The squeezed lever of a pipe cutter hinges on this pin.

1. It crosses two aluminium cheeks, 25 mm over their outer faces and 18.5 mm apart inside, with 5 mm holes. The near cheek's outer face is the datum.
2. Between the cheeks the lever's two walls turn on it, and a 3.5 mm wide holding pawl turns on it at the middle.
3. While the hand squeezes, the lever's walls press on it with up to 2,900 N. When the hand relaxes, the pawl presses at the middle with up to 1,560 N.
4. It goes in from the near side as one of the last parts, by hand, and pushes a slave pin out ahead of it.
5. It must not work loose, yet the cheeks must not be clamped on the lever.

Expect rain and dust. 200,000 are needed each year.

The pawl's load at mid-span decides the strength. Between the cheeks' centres, 780 N × 10 mm = 7.8 N m. On a 4.88 mm pin that is about 680 MPa, so the pin is boron steel 23MnB4, hardened and blackened.

It is cold headed, with a flat head 7 mm wide and 1.5 mm high that stops it on the near cheek. The head needs only about 3 mm of shank length, an easy upset.

At the far end a turned groove, 3.2 mm in diameter, takes an E-clip, which goes on by hand. The groove starts 25.45 mm from the head, outside the cheek, so the thin neck carries no bending. The extra 0.45 mm is end play, which keeps the cheeks from being clamped.

The shank has 0.12 mm of play in its holes. A small chamfer leads it in against the slave pin.

The part in OpenSCAD (millimetres):

```openscad
// Lever pin.

$fn = 96;

PIN_D = 5;
PLAY = 0.12;
END_PLAY = 0.45;
PIN_HEAD_D = 7;
PIN_HEAD_H = 1.5;
CLIP_GROOVE = 3.2;
CLIP_T = 0.6;
CHEEK = 12.5;

// A headed pin that spans so much to each side, with the clip's groove behind.
module pin_profile(half) {
    r = (PIN_D - PLAY) / 2;
    head = PIN_HEAD_D / 2;
    near = -2 * half - END_PLAY;
    far = near - 0.05 - CLIP_T;

    polygon([
        [0, PIN_HEAD_H],
        [head - 0.3, PIN_HEAD_H],
        [head, PIN_HEAD_H - 0.3],
        [head, 0],
        [r, 0],
        [r, near],
        [CLIP_GROOVE / 2, near],
        [CLIP_GROOVE / 2, far],
        [r, far],
        [r, far - 1],
        [r - 0.4, far - 1.4],
        [0, far - 1.4]
    ]);
}

rotate_extrude()
    pin_profile(half = CHEEK);
```
